Twenty-four needles stand in a steel plate that is screwed under a block with two liquid channels. We need the seal between plate and block, 1,000 a year.

From the middle of the joint, twelve suction needles of 1.6 mm stand at y -1.5 and twelve filling needles of 1.1 mm at y 1.6. Both rows have a pitch of 9 mm and run from x -49.5 to 49.5. They pass through the seal into holes of 1.8 and 1.3 mm in the block. The block has a recess for the seal, 105.4 x 11 mm, and 1.2 mm deep once the plate is screwed home.

One row works at up to 0.5 bar above ambient, the other at up to 0.5 bar below, and neither may leak into the other or outside. Buffer, water and 70% ethanol pass through. The joint is opened now and then for cleaning, and the seal goes back in.

A single flat seal round all 24 needles is easier to put back than 24 rings. Silicone stands buffer and ethanol and recovers after each opening. It is lasered from 1.5 mm sheet, so it needs no mould.

In the 1.2 mm recess it is squeezed by a fifth. Rubber keeps its volume, so the strip has to spread: 7 mm becomes about 7 / 0.8 = 8.8 mm, and the 11 mm recess has room for that. The length of 104.4 mm leaves 0.5 mm at each end.

The holes are 1.6 mm for the suction needles, which they just touch, and 1.5 mm for the filling needles. Between the two rows 1.55 mm of silicone remains to part pressure from suction, and at least 1.15 mm lies outside them along the edges.

CAD program (CadQuery, mm):

```python
"""Needle gasket."""

import cadquery as cq

PITCH = 9
COLUMNS = 12
ASPIRATE_D = 1.6
ASPIRATE_Y = -1.5
DISPENSE_D = 1.1
DISPENSE_Y = 1.6
GASKET_L = 104.4
GASKET_W = 7
GASKET_T = 1.5
NEEDLES = [(k - (COLUMNS - 1) / 2) * PITCH for k in range(COLUMNS)]  # pitch 9

gasket = (
    cq.Workplane("XY")
    .box(GASKET_L, GASKET_W, GASKET_T, centered=(True, True, False))
    .edges("|Z")
    .fillet(2)
)
for d, y in ((ASPIRATE_D, ASPIRATE_Y), (DISPENSE_D + 0.4, DISPENSE_Y)):
    holes = (
        cq.Workplane("XY")
        .pushPoints([(x, y) for x in NEEDLES])
        .circle(d / 2)
        .extrude(GASKET_T)
    )
    gasket = gasket.cut(holes)

result = gasket
```
